A machining centre's gripper draws an SK40 tool holder into the spindle by this stud, with up to 12 kN, some 100,000 times, and 30 kN once in proof; 20,000 are needed a year. From the face that seats on the holder, the gripper needs a 19 f7 head ending at 26 mm, a pull face 15° off square with its rim at 20 mm, and a 14 f7 neck from 18 to 12 mm, while on the other side lie a 17 H7 counterbore, 8 mm deep, and an M16 x 2 thread that the stud enters to 28 mm. It has a 23 mm flange, takes 50 Nm from a 19 mm spanner, carries a 14 x 1.8 mm O-ring that seals in the counterbore, and passes emulsion at 70 bar through a 7 mm bore.

Fingers slide on the pull face while the neck is in tension, so I want a hard skin over a tough core: 16MnCr5, turned from bar and case-hardened, with the thread left soft.

The neck keeps 115 mm² round the bore, 104 N/mm² at 12 kN, and meets the pull face in a 1.2 mm radius. The smallest section under the full pull is the thread's run-out ring, about 13.3 mm across: 101 mm², or 297 N/mm² at proof.

For the spanner I mill two flats, 18.9 mm apart. A hexagon through the same flange would leave less than half their 85 mm² of seat.

The O-ring's groove has a 14.2 mm floor, which squeezes the cord by 22 %, and is 2.3 mm wide so that the rubber can spread.

Head, neck, seat and pilot are ground after hardening, on 60° centre seats in the bore's mouths. A 0.8 mm radius undercut between pilot and seat lets the wheel's corner run free.

The part in FreeCAD (millimetres):

```python
"""Stud."""

import FreeCAD as App
import Part
from FreeCAD import Vector
from math import radians, sin, tan

HEAD_D = 19 - 0.03
HEAD_END = -26
LEAD_LENGTH, LEAD_ANGLE = 2, 30
PULL_Z, PULL_ANGLE = -20, 15
HEAD_ROUND = 0.6
NECK_D = 14 - 0.025
NECK_FILLET = 1.2
NECK_GROUND_TO = -10.3
GRIND_STOCK = 0.1  # a side; it stays on the neck as a step beyond the ground length
FLANGE_D, FLANGE_WIDTH = 23, 4.2
FLANGE_CHAMFER = 0.5
CONE_FILLET = 1
ACROSS_FLATS = 19 - 0.1
PILOT_D = 17 - 0.025
PILOT_LENGTH, PILOT_ROUND = 6.9, 0.5
UNDERCUT_D, UNDERCUT_RADIUS = 16.4, 0.8  # sunk into both pilot and seat, after DIN 509 form F
UNDERCUT_SINK = 0.06  # below the ground seat; one arc, as deep as a full-radius insert reaches
WHEEL_CORNER = 0.5  # radius of the grinding wheel's corner, which runs free in the undercut
GROOVE_Z, GROOVE_WIDTH = 2.6, 2.3
GROOVE_D = 14.2  # squeezes the ring by 22 % in the holder
GROOVE_FILLET, GROOVE_LIP = 0.4, 0.2  # radii at the floor and at the edges
RELIEF_D = 13.5
RELIEF_FROM, RELIEF_TO = 8, 10.6
RELIEF_FILLET = 0.6
THREAD_D = 16
RUN_OUT_D, RUN_OUT_Z, RUN_OUT_ANGLE = 13.2, 11, 30  # a shallow ring, below the thread's root
TIP_Z, TIP_D, TIP_ROUND = 28, 10.4, 1.5
BORE_D = 7
CENTRE_ANGLE = 60
TIP_MOUTH_D = 7.6
HEAD_MOUTH_D = 9  # it also leads in the drawbar's coolant tube


def rise(run, angle):
    return run * tan(radians(angle))


TURNED_NECK_D = NECK_D + 2 * GRIND_STOCK
HEAD_END_D = HEAD_D - 2 * rise(LEAD_LENGTH, LEAD_ANGLE)
NECK_Z = PULL_Z + rise((HEAD_D - NECK_D) / 2, PULL_ANGLE)
CONE_Z = -FLANGE_WIDTH - (FLANGE_D - TURNED_NECK_D) / 2
GROOVE_END = GROOVE_Z + GROOVE_WIDTH
UNDERCUT_Z = UNDERCUT_RADIUS - UNDERCUT_SINK
THREAD_FROM = RUN_OUT_Z + rise((THREAD_D - RUN_OUT_D) / 2, 90 - RUN_OUT_ANGLE)
NOSE_Z = TIP_Z - (THREAD_D - TIP_D) / 2
LENGTH = TIP_Z - HEAD_END
HEAD_OUTLINE = [
    (HEAD_END_D, HEAD_END, 0),
    (HEAD_D, HEAD_END + LEAD_LENGTH, 0),
    (HEAD_D, PULL_Z, HEAD_ROUND),
    (NECK_D, NECK_Z, NECK_FILLET),
    (NECK_D, NECK_GROUND_TO, 0),
    (TURNED_NECK_D, NECK_GROUND_TO + GRIND_STOCK, 0),
]
FLANGE_OUTLINE = [
    (TURNED_NECK_D, CONE_Z, CONE_FILLET),
    (FLANGE_D, -FLANGE_WIDTH, 0),
    (FLANGE_D, -FLANGE_CHAMFER, 0),
    (FLANGE_D - 2 * FLANGE_CHAMFER, 0, 0),
]
PILOT_OUTLINE = [
    (PILOT_D, 0, WHEEL_CORNER),
    (PILOT_D, GROOVE_Z, GROOVE_LIP),
    (GROOVE_D, GROOVE_Z, GROOVE_FILLET),
    (GROOVE_D, GROOVE_END, GROOVE_FILLET),
    (PILOT_D, GROOVE_END, GROOVE_LIP),
    (PILOT_D, PILOT_LENGTH, PILOT_ROUND),
]
SHANK_OUTLINE = [
    (RELIEF_D, RELIEF_FROM, RELIEF_FILLET),
    (RELIEF_D, RELIEF_TO, 0),
    (RUN_OUT_D, RUN_OUT_Z, RELIEF_FILLET),
    (THREAD_D, THREAD_FROM, 0),
    (THREAD_D, NOSE_Z, 0),
    (TIP_D, TIP_Z, TIP_ROUND),
]


def half_section(outline):
    """The face between an outline and the axis, with its corners rounded."""
    points = [Vector(0, d / 2, z) for d, z, _ in outline]
    points = [Vector(0, 0, outline[0][1])] + points + [Vector(0, 0, outline[-1][1])]
    edges = []
    last = points[0]
    for i, (_, _, radius) in enumerate(outline, 1):
        corner = points[i]
        if radius:
            back = (points[i - 1] - corner).normalize()
            ahead = (points[i + 1] - corner).normalize()
            half_angle = back.getAngle(ahead) / 2
            setback = radius / tan(half_angle)
            start = corner + back * setback
            middle = corner + (back + ahead).normalize() * (radius / sin(half_angle) - radius)
            end = corner + ahead * setback
            edges.append(Part.LineSegment(last, start).toShape())
            edges.append(Part.Arc(start, middle, end).toShape())
            last = end
        else:
            edges.append(Part.LineSegment(last, corner).toShape())
            last = corner
    edges.append(Part.LineSegment(last, points[-1]).toShape())
    edges.append(Part.LineSegment(points[-1], points[0]).toShape())
    return Part.Face(Part.Wire(edges))


section = half_section(HEAD_OUTLINE + FLANGE_OUTLINE + PILOT_OUTLINE + SHANK_OUTLINE)

# Turned body, with its O-ring groove
stud = section.revolve(Vector(0, 0, 0), Vector(0, 0, 1), 360)

# Grinding undercut
stud = stud.cut(Part.makeTorus(UNDERCUT_D / 2 + UNDERCUT_RADIUS, UNDERCUT_RADIUS, Vector(0, 0, UNDERCUT_Z)))

# Spanner flats
for y in (ACROSS_FLATS / 2, -ACROSS_FLATS / 2 - FLANGE_D):
    stud = stud.cut(Part.makeBox(FLANGE_D, FLANGE_D, -CONE_Z, Vector(-FLANGE_D / 2, y, CONE_Z)))

# Coolant bore, with a centre seat in each mouth
stud = stud.cut(Part.makeCylinder(BORE_D / 2, LENGTH, Vector(0, 0, HEAD_END)))
for end, inward, mouth_d in ((TIP_Z, -1, TIP_MOUTH_D), (HEAD_END, 1, HEAD_MOUTH_D)):
    depth = mouth_d / 2 / tan(radians(CENTRE_ANGLE / 2))
    stud = stud.cut(Part.makeCone(mouth_d / 2, 0, depth, Vector(0, 0, end), Vector(0, 0, inward)))

result = stud.removeSplitter()
Part.show(result)
```
